Operators change the dispensing valve on a vertical axis, and this is the removable half of its clamp. The valve has a round neck, 32 mm in diameter and 26 mm long, above a 46 mm shoulder. Taking the neck's axis and the shoulder as datum, the fixed half reaches from the shoulder to 26 mm up and ends in a flat face 0.5 mm behind the axis, with M5 threads 24 mm either side and 13 mm up. A syringe holder begins 36 mm to one side. The tool weighs up to 3 kg; if the needle strikes the work, the tool is pushed up with about 1.1 kN. Adhesive may drip on it. Output is 40 a year.

A clamp must pinch before its faces meet. This half's flat is cut 0.5 mm short of the axis, which with the fixed half leaves a 1 mm gap.

The cap is 26 mm high, the full length of the neck, so the valve's shoulder bears on its underside as well as on the fixed half's. The cap hangs on its screws across the gap, so an upward strike goes through that shoulder into the fixed half, and clamping friction has to hold only the tool's 30 N weight and its inertia.

It is 64 mm wide, 4 mm clear of the syringe holder, and leaves a 6 mm wall in front of the bore. The M5 heads sink 7 mm into the front, with 14.5 mm of metal under them. Milled 6061, anodised, is light on a moving axis and wipes clean.

The model, in CadQuery:

```python
"""Tool cap. The origin lies on the neck's axis, 8 mm above the valve's shoulder; x points to the front, z up."""

import cadquery as cq

CLEAR = {3: 3.4, 4: 4.5, 5: 5.5, 6: 6.6, 8: 9, 10: 11}
COUNTERBORE = {4: 8, 5: 9.5, 6: 11, 8: 15}
CLAMP_GRIP = 15
CLAMP_SPAN = (-8, 18)
CLAMP_Y = (-32, 32)
CLAMP_FRONT = 22
CLAMP_GAP = 1
CLAMP_SCREWS = [(y, sum(CLAMP_SPAN) / 2) for y in (-24, 24)]
VALVE_D = 32

cap = (
    cq.Workplane("XY", origin=(CLAMP_GAP / 2, CLAMP_Y[0], CLAMP_SPAN[0]))
    .box(
        CLAMP_FRONT - CLAMP_GAP / 2,
        CLAMP_Y[1] - CLAMP_Y[0],
        CLAMP_SPAN[1] - CLAMP_SPAN[0],
        centered=False,
    )
    .faces(">Z")
    .workplane(origin=(0, 0, 0))
    .hole(VALVE_D)
    .faces(">X")
    .workplane(origin=(0, 0, 0))
    .pushPoints(CLAMP_SCREWS)
    .cboreHole(CLEAR[5], COUNTERBORE[5], CLAMP_FRONT - CLAMP_GRIP)
)

result = cap
```
